A drone's laser scanner looks out through a plastic dome on the roof. Something has to keep stray objects off the dome without blinding it.
- Datum: the top of the seat on the canopy, on the scanner's axis.
- Dome: a hemisphere of 22 mm radius, its centre 2 mm above the seat. The scanner's neck, 45 mm across, comes up through the seat and sways by up to 1.1 mm in a knock.
- Seat: a flat ring, 63 mm outside, in a recess 64 mm across. Three thread-forming screws of 2.2 mm sit 28 mm from the axis: right, left and rear.
- Load: 20 N straight down on the crown.
- The scanner measures all round and upward, so every degree covered is lost.
- It must come off with a screwdriver.
- 50 a year.

Anything over the dome costs view, so I use two thin hoops that cross at the crown and stand at 45° to the craft's axes. Each leg is 2.6 mm wide and covers about 5° at its foot, 21° of the full circle for all four.

The hoops are 3 mm deep with an inside radius of 28.3 mm, which leaves 6.3 mm to the dome. A 9 mm boss joins them at the top, 5.7 mm above it. With 10 N on each hoop, an arch hinged at its feet sees (0.5 − 1/π) x 10 N x 29.8 mm = 54 N mm, or 14 MPa in the 2.6 x 3 section. PA12 bears about three times that.

The foot is a ring 2.5 mm thick, 63 mm outside to fill the seat, with a 48 mm hole. That gives the neck 1.5 mm all round, more than its sway. Three 2.6 mm holes take the screws. Laser sintering makes ring and free-standing hoops in one piece with no supports to cut away.

The part in build123d (millimetres):

```python
"""Dome guard."""

from build123d import *

DOME_Z = 38
DOME_R = 22
GUARD_Z, GUARD_R, GUARD_T, GUARD_SCREWS = 36, 31.5, 2.5, [(28, 0), (0, -28), (-28, 0)]
NECK_WAY = 2 * DOME_R + 4  # in the canopy and the guard: the scanner sways in it in a knock
UP = (Align.CENTER, Align.CENTER, Align.MIN)


def rounds(places, diameter, z0, z1, mode=Mode.ADD):
    """A cylinder along the z of each place, in the part that is being built."""
    with Locations(*places):
        with Locations((0, 0, z0)):
            Cylinder(diameter / 2, z1 - z0, align=UP, mode=mode)


def holes(places, diameter, z0, z1):
    rounds(places, diameter, z0, z1, Mode.SUBTRACT)


ORIGIN = [(0, 0)]

rise = DOME_Z - GUARD_Z
with BuildPart() as guard:
    for turn in (45, -45):
        with BuildSketch(Rot(0, 0, turn) * Rot(90, 0, 0)):
            with Locations((0, rise)):
                Circle(GUARD_R - 0.2)
                Circle(GUARD_R - 3.2, mode=Mode.SUBTRACT)
            Rectangle(3 * GUARD_R, GUARD_R, align=(Align.CENTER, Align.MAX), mode=Mode.SUBTRACT)
        extrude(amount=1.3, both=True)
    rounds(ORIGIN, 9, rise + GUARD_R - 3.8, rise + GUARD_R)
    rounds(ORIGIN, 2 * GUARD_R, 0, GUARD_T)
    holes(ORIGIN, NECK_WAY, 0, GUARD_T)
    holes(GUARD_SCREWS, 2.6, 0, GUARD_T)

result = guard.part
```
